First link of a robot arm, between the shoulder fittings and the elbow gearbox. Datum: shoulder axis, x forward, y up, z = 0 at mid-width.

- It fits between shoulders at x = −284 and −100, flush with fittings 65 high (centred at y = 65) and 56 wide. Their spigots, 60.8 × 51.8, enter both ends.
- M4 screws from both sides at x = −275 and −111, y = 43, 65 and 87
- A 32 mm gearmotor lies inside, as far as x = −156.
- A sealed driver, 72 × 46, sits on the z = −28 side at (−164, 68), with 2.9 mm tapping screws at ±31, ±18 from there. Its two inner sockets, each 14 × 10, stand at ±12, +8 from there and are plugged before it goes on.
- Cable clips on the same side: tapping screws at (−245, 69.8) and (−245, 45.5)
- Bending up to 130 N m; rain
- 20 a year

A closed box is the natural link here: it is stiff in bending and twist, and the motor lies inside it. I saw 184 mm of 6063-T6 box section, 65 × 56 with 2 mm walls. Through the screw holes its section modulus is about 8,600 mm³, so 130 N m gives 15 MPa. The 2 mm wall is there for the screws and for knocks more than for bending. No stockholder keeps this size, so the section is extruded to order from a die of its own; 20 tubes a year take under 4 m, so one small run lasts for years.

The ends stay plain and square, because the spigots locate them. These leave only 0.1 a side, and an extruded bore can be out by more, so the spigots must be milled to suit the bore of the run as delivered. Twelve 4.5 mm holes, three a side at each end, are drilled in a jig so that they meet the threads in the fittings.

The driver's window is 50 × 36 with 6 mm corners, which gives the plugs and their leads room round the sockets. That leaves the driver a land of 5 mm above and below and 11 mm at the ends to seal on. It lies in a side wall near mid-height, where bending stress is low. Holes of 2.3 take the tapping screws directly in the wall.

The model, in FreeCAD:

```python
"""Upper tube."""

import FreeCAD as App
import Part
from FreeCAD import Vector

LINK_HALF = 28
TUBE_WALL = 2
UPPER = dict(middle=65, height=65, tube=(-284, -100), pitch=22,
             plug_row=-275, row=-111, driver=-164, clips={6.5: (-245, 78), 3: (-245, 52)})
LINK_WINDOW = (25, 18)           # the window is on the z = -28 side
DRIVER_SCREWS = (31, 18)
CLEAR = {4: 4.5}
UP = Vector(0, 0, 1)
DOWN = Vector(0, 0, -1)


def level(points, z):
    return [Vector(x, y, z) for x, y in points]


def corners(half_x, half_y, x=0, y=0):
    return [(x + a * half_x, y + b * half_y) for a, b in ((-1, -1), (1, -1), (1, 1), (-1, 1))]


def holes(points, out, d, depth):
    """Holes into the face that looks toward out."""
    return [Part.makeCylinder(d / 2, depth, point, out * -1) for point in points]


def row(link, x):
    return [(x, link["middle"] + k * link["pitch"]) for k in (-1, 0, 1)]


def window_centre(link):
    return link["driver"], link["middle"] + 3


def driver_screws(link):
    return corners(*DRIVER_SCREWS, *window_centre(link))


def clip_screw(link, d):
    x, y = link["clips"][d]
    return x, y - d / 2 - 5


def make_link_tube(k):
    start, end = k["tube"]
    length = end - start
    low = k["middle"] - k["height"] / 2

    tube = Part.makeBox(length, k["height"], 2 * LINK_HALF, Vector(start, low, -LINK_HALF))
    tube = tube.makeFillet(TUBE_WALL, [e for e in tube.Edges if e.BoundBox.XLength > length / 2])
    cavity = Part.makeBox(length, k["height"] - 2 * TUBE_WALL, 2 * (LINK_HALF - TUBE_WALL),
                          Vector(start, low + TUBE_WALL, TUBE_WALL - LINK_HALF))
    tube = tube.cut(cavity)

    cuts = holes(level(row(k, k["plug_row"]) + row(k, k["row"]), LINK_HALF), UP, CLEAR[4], 2 * LINK_HALF)

    # the way to the driver's inner sockets
    x, y = window_centre(k)
    half_x, half_y = LINK_WINDOW
    window = Part.makeBox(2 * half_x, 2 * half_y, TUBE_WALL, Vector(x - half_x, y - half_y, -LINK_HALF))
    window = window.makeFillet(6, [e for e in window.Edges if e.BoundBox.ZLength > TUBE_WALL / 2])
    cuts.append(window)

    cuts += holes(level(driver_screws(k) + [clip_screw(k, d) for d in k["clips"]], -LINK_HALF), DOWN, 2.3, TUBE_WALL)
    return tube.cut(cuts)


result = make_link_tube(UPPER)
Part.show(result)
```
